- Mounts the lift motor of a warehouse robot under an 8 mm deck and lets it slide to tension a belt.
- Datum: motor axis; x along the belt.
- Motor: stands upward through a 70 x 64 window in the deck, front face level with the deck's underside. 60 mm square, 50 mm spigot 3 high, four screw holes for M5 on a 70 circle at 45 degrees, reached from above.
- Deck slots for M6 at (-26, 44), (48, -20) and (-4, -44), with 4 mm of slide each way; these screws also come from above.
- Pulley hub: top is 8 below the deck's underside.
- Load: 1.4 kg motor, and about 100 N of belt pull at peak torque.
- Fitters re-tension on site without turning the robot over. 600 needed yearly.

All screws come from above and nobody can reach a nut below, so the plate itself must hold the threads. That decides for steel: 5 mm of S235 gives an M5 or M6 screw five or six turns, and still leaves 3 mm to the pulley hub.

The body is 64 mm square, just larger than the motor. It can't reach past the deck's window on its own, so three lugs, 18 wide, run out to the slots and clamp against the deck's underside. Loosening three screws lets plate and motor slide together.

The motor's spigot drops into a 50.3 mm hole. It sets the motor's place, while the four M5 threads only hold it.

Everything lies in one flat outline, so the plate is laser-cut and then tapped. Tumbling removes the burr that would keep it from lying flat, and zinc stops rust.

CAD program (FreeCAD, mm):

```python
"""Lift motor plate."""

import math
import FreeCAD as App
import Part
from FreeCAD import Vector

PLATE_T = 5


def polar(radius, degrees):
    return radius * math.cos(math.radians(degrees)), radius * math.sin(math.radians(degrees))


def circle(diameter, count, first=0):
    return [polar(diameter / 2, first + k * 360 / count) for k in range(count)]


SERVO_W = 60
SERVO_SPIGOT = 50
SERVO_SCREWS = circle(70, 4, 45)
LIFT_PLATE_LUGS = [(-26, 44), (48, -20), (-4, -44)]


def slot(start, end, width):
    """A plate with round ends about start and end."""
    along = (end - start).normalize() * (width / 2)
    side = Vector(-along.y, along.x, 0)
    outline = Part.Wire([
        Part.LineSegment(start - side, end - side).toShape(),
        Part.Arc(end - side, end + along, end + side).toShape(),
        Part.LineSegment(end + side, start + side).toShape(),
        Part.Arc(start + side, start - along, start - side).toShape(),
    ])
    return Part.Face(outline).extrude(Vector(0, 0, PLATE_T))


def drill(points, diameter):
    """Cutters for holes through the plate."""
    return [Part.makeCylinder(diameter / 2, PLATE_T + 2, Vector(x, y, -1)) for x, y in points]


width = SERVO_W + 4
plate = Part.makeBox(width, width, PLATE_T, Vector(-width / 2, -width / 2, 0))
corners = [e for e in plate.Edges if e.BoundBox.ZLength > PLATE_T / 2]
plate = plate.makeFillet(6, corners)
lugs = [slot(Vector(0.4 * x, 0.4 * y, 0), Vector(x, y, 0), 18) for x, y in LIFT_PLATE_LUGS]
plate = plate.multiFuse(lugs).removeSplitter()

holes = drill(LIFT_PLATE_LUGS, 6)
holes += drill([(0, 0)], SERVO_SPIGOT + 0.3)
holes += drill(SERVO_SCREWS, 5)
for hole in holes:
    plate = plate.cut(hole)

result = plate
Part.show(result)
```
